Housing of a floating deburring holder that spins at 15,000 rpm. Positions are in mm from its rear end. A chuck grips 20 h6 over the first 40. A plug, M12×1 with 14×1.5 head, closes the rear. A spring 8.7 across pushes forward on a seat at 31.5; the spindle's 7 mm tail passes through and its 10 mm shoulder stops at 34. Ball cages 10×14×10 and 12×17×15 start at 43.5 and 71, roll 5 forward and carry 155 and 205 N. A cross pin travels from 60 to 70. Each end has a 4.2 mm spacer, taking up to 200 N at the outer stop, and a 7×3 roller, 10 from the axis, pushing with 87 N. A 32 mm cover starts at 54, with 29.6 bore, M28×1 thread to 85 and O-rings at 54.7 (28×1) and 88.7 (21×1). A 19×1 felt ring at 97 wipes the 16 mm spindle. Yearly: 1,500.

Hard races and tough threads are wanted in one piece. It is turned from 16MnCr5, carburised with the threads left soft, and ground.

The races start at 43 and 70.5 mm. Each has a shoulder 0.5 mm behind its cage, which sets the cage back, and a relief 0.2 mm deep for the grinding wheel. The rear race lies beyond the chuck's grip, which would squeeze it.

A 2.5 mm wall in the shank seats the spring on one face and stops the spindle on the other. Two opposed tracks, 7.05 mm wide and 17.6 mm long, guide the rollers and leave them 0.3 mm at each end. The 4.6 mm slots beneath end at 72.1 mm, where the spacers stop the spindle after 10 mm.

A 29.55 mm barrel centres the cover. Grooves hold the felt ring and the rear O-ring.

The part in CadQuery (millimetres):

```python
"""Body."""

import cadquery as cq

stroke = 10
edge_break = 0.3
lead_in = 0.5
root_r = 0.5  # in the corners of reliefs
front_journal_d, front_ball_d, front_cage_at = 12, 2.5, 71
rear_journal_d, rear_ball_d, rear_cage_at = 10, 2, 43.5  # its balls run under the collar, where the chuck doesn't squeeze the race
cage_play = 0.5  # to the shoulders at each end, which set a cage back in its place at every return
race_relief_depth, race_relief_l = 0.2, 1.5  # grinding reliefs at those shoulders
front_bore, rear_bore = front_journal_d + 2 * front_ball_d, rear_journal_d + 2 * rear_ball_d
front_bore_at, rear_bore_at = front_cage_at - cage_play, rear_cage_at - cage_play
pin_at = 60
roller_d = 7
roller_from_axis = 10
spacer_d = 4.2
track_play, slot_play, end_room = 0.05, 0.4, 0.3
track_at, track_l, track_w = pin_at + stroke / 2, stroke + roller_d + 2 * end_room, roller_d + track_play
track_floor = roller_from_axis - end_room
slot_at, slot_l, slot_w = track_at - end_room / 2, stroke + spacer_d + end_room, spacer_d + slot_play  # its front end is the outer stop
wall_at, wall_t, wall_hole = 31.5, 2.5, 7.5  # the spring's fixed seat; its front face is the stop at rest
stop_at = wall_at + wall_t
plug_thread = 12
plug_pitch = 1
plug_head_l = 1.5
plug_sunk = 0.2
shank_d, shank_l = 20, 44  # plain cylindrical shank 20 h6, for a milling chuck that grips 40
neck_d, neck_l = 19, 2  # grinding relief at the shank's root
collar_d, collar_l = 32, 10
tube_d, body_l = 21, 99
mouth_d, pilot_play, pilot_l = 29.6, 0.05, 22  # the barrel that centres the sleeve by its mouth
gland_l = 1.4
gland_depth = 0.8
spigot_thread = 28
spigot_thread_l = 7
spigot_neck_d, spigot_neck_l = 26.4, 2
undercut_d, undercut_l = 20.4, 1.5  # grinding relief at the tube's root
plug_seat_d, plug_thread_l = 14.4, 7
wiper_d = 19
wiper_t = 1
wiper_land = 1
chamber_d = plug_thread - plug_pitch
plug_seat_l = plug_sunk + plug_head_l
pilot_d = mouth_d - pilot_play
sleeve_at = shank_l + collar_l
spigot_at = sleeve_at + pilot_l
spigot_thread_at = spigot_at + spigot_neck_l
tube_at = spigot_thread_at + spigot_thread_l
wiper_at = body_l - wiper_land - wiper_t


def rims(part, *circles):
    """The circular edges about Z at the given (z, diameter)."""
    return part.edges("%CIRCLE").filter(
        lambda e: any((e.Center() - cq.Vector(0, 0, z)).Length < 1e-3 and abs(2 * e.radius() - d) < 1e-3 for z, d in circles))


def stepped(start, *steps):
    """Stepped round from z = start; each step is (diameter, z of its end)."""
    corners = [(0, start)]
    for d, end in steps:
        corners += [(d / 2, corners[-1][1]), (d / 2, end)]
    corners.append((0, corners[-1][1]))
    return cq.Workplane("XZ").polyline(corners).close().revolve(360, (0, 0, 0), (0, 1, 0))


def relief(root_d, start, length):
    """Ring that cuts an outside groove with round corners."""
    return (
        cq.Workplane("XZ")
        .moveTo((root_d + length) / 2, start + length / 2)
        .rect(length - 2 * root_r, length - 2 * root_r)
        .offset2D(root_r)
        .revolve(360, (0, 0, 0), (0, 1, 0))
    )


body = stepped(0, (shank_d, shank_l), (collar_d, sleeve_at), (mouth_d - 2 * gland_depth, sleeve_at + gland_l), (pilot_d, spigot_at),
               (spigot_neck_d, spigot_thread_at), (spigot_thread, tube_at), (tube_d, body_l))
body = body.cut(relief(neck_d, shank_l - neck_l, neck_l))
body = body.cut(relief(undercut_d, tube_at, undercut_l))

# Plug seat, spring chamber, wall and the two races
body = body.cut(stepped(0, (plug_seat_d, plug_seat_l), (plug_thread, plug_seat_l + plug_thread_l), (chamber_d, wall_at), (wall_hole, stop_at),
                        (chamber_d, rear_bore_at), (rear_bore, front_bore_at), (front_bore, body_l)))
for bore, start in ((rear_bore, rear_bore_at), (front_bore, front_bore_at)):
    body = body.cut(stepped(start, (bore + 2 * race_relief_depth, start + race_relief_l)))
body = body.cut(stepped(wiper_at, (wiper_d, wiper_at + wiper_t)))

body = rims(body, (0, shank_d), (tube_at, spigot_thread), (spigot_at, pilot_d)).chamfer(lead_in)
body = rims(body, (shank_l, collar_d), (sleeve_at, collar_d), (body_l, tube_d),
            (0, plug_seat_d), (front_bore_at, rear_bore), (body_l, front_bore)).chamfer(edge_break)

# Two opposed slots for the spacers, each widened outside to a track for its roller
body = body.cut(cq.Workplane("YZ", origin=(0, 0, slot_at)).slot2D(slot_l, slot_w, 90).extrude(collar_d, both=True))
for side in (1, -1):
    body = body.cut(
        cq.Workplane("YZ", origin=(side * track_floor, 0, track_at)).slot2D(track_l, track_w, 90).extrude(side * collar_d)
    )

result = body
```
